A loose flat lid covers the rack opening of a laboratory bath. Something under the lid has to keep it centred, so that it neither slides off the opening nor rubs on the pump head behind it.

- Opening in the deck: 115 mm front to back, 216 mm across, corner radius 25 mm, in 1.2 mm stainless sheet. Its centre is the datum.
- The lid's rear edge has 1.5 mm of room before it touches the head. Its lap on the deck there is 9 mm and may not fall below 8 mm.
- Two M4 screws come up through this part and the lid, 2 mm in front of the datum, 47 mm to each side. The lid's holes for them are 4.8 mm.
- The lid is lifted off forward, 20° from upright, and must not jam.
- This part can reach 200 °C while the deck is still at 20 °C. At the other extreme the bath is at -30 °C.
- Vapour of water, glycol and silicone oil; frequent wiping.
- 2,000 are needed each year.

The play between this plate and the opening has to be small for centring, yet large enough for heat and for the slanting lift. A gap of 0.5 mm all round meets all three.

It limits the plate's shift to 0.5 mm. But the screws have 0.4 mm of room to each side in the plate's 4.8 mm holes and as much in the lid's, so the lid could be screwed down 0.8 mm off its place. The lap could then fall to 9 - 0.5 - 0.8 = 7.7 mm, less than the 8 mm needed. So a jig must hold the lid's rear edge 9.5 mm behind the plate's, within 0.3 mm, while the screws are tightened. Then 0.7 mm stays free at the head and the lap stays at 8.2 mm. Heated by 180 K more than the deck, the 215 mm length grows 215 × 17 × 10⁻⁶ × 180 = 0.66 mm, against 1 mm of play in all.

The plate is 1.2 mm thick. Lifted at 20°, it moves forward 1.2 × tan 20° = 0.44 mm before it leaves the opening. Hot, 0.65 mm of play is left front to back, but only 0.33 mm of it lies in front of a centred plate. The plate can then touch the opening's front edge. It slides up this edge and does not jam: a pull at 20° from upright would bind only at a friction coefficient above 1 / tan 20° = 2.7. A 3 mm plate would need 1.1 mm, more than all the play, and would rub at every such lift.

So it is a flat laser-cut piece of 304, 114 × 215 mm, passivated. Its corners have a radius of 24.5 mm, which keeps the gap even round the opening's 25 mm. The two 4.8 mm screw holes sit 2 mm forward of its centre.

The model, in build123d:

```python
"""Lid register. +X is the front and +Z is up. The origin lies midway between the screws,
2 mm in front of the centre of the deck's opening, level with the deck's top."""

from build123d import *

Y = Vector(0, 1, 0)
Z = Vector(0, 0, 1)
BOTH = (-1, 1)
UP = (Align.CENTER, Align.CENTER, Align.MIN)
T = 1.2
M4_CLEAR = 4.8
DECK_Z = 492
LID_L, LID_W, LID_X, LID_R = 137, 250, 27.5, 25
HANDLE_SPAN = 94
LID_AT = Vector(LID_X, 0, DECK_Z)
HANDLE_SCREWS = [(LID_AT + Y * (s * HANDLE_SPAN / 2), -Z) for s in BOTH]


def places(spots, out=0):
    return [Plane(Vector(p) + way * out, z_dir=way).location for p, way in spots]


def pegs(spots, d, start, end, mode=Mode.ADD):
    with Locations(*places(spots, start)):
        Cylinder(d / 2, end - start, align=UP, mode=mode)


def holes(spots, d=M4_CLEAR, start=-3, end=3):
    pegs(spots, d, start, end, Mode.SUBTRACT)


with BuildPart() as p:
    with BuildSketch(), Locations((-2, 0)):
        RectangleRounded(LID_L - 23, LID_W - 35, LID_R - 0.5)
    extrude(amount=-T)
    with Locations(-LID_AT):
        holes(HANDLE_SCREWS)

result = p.part
```
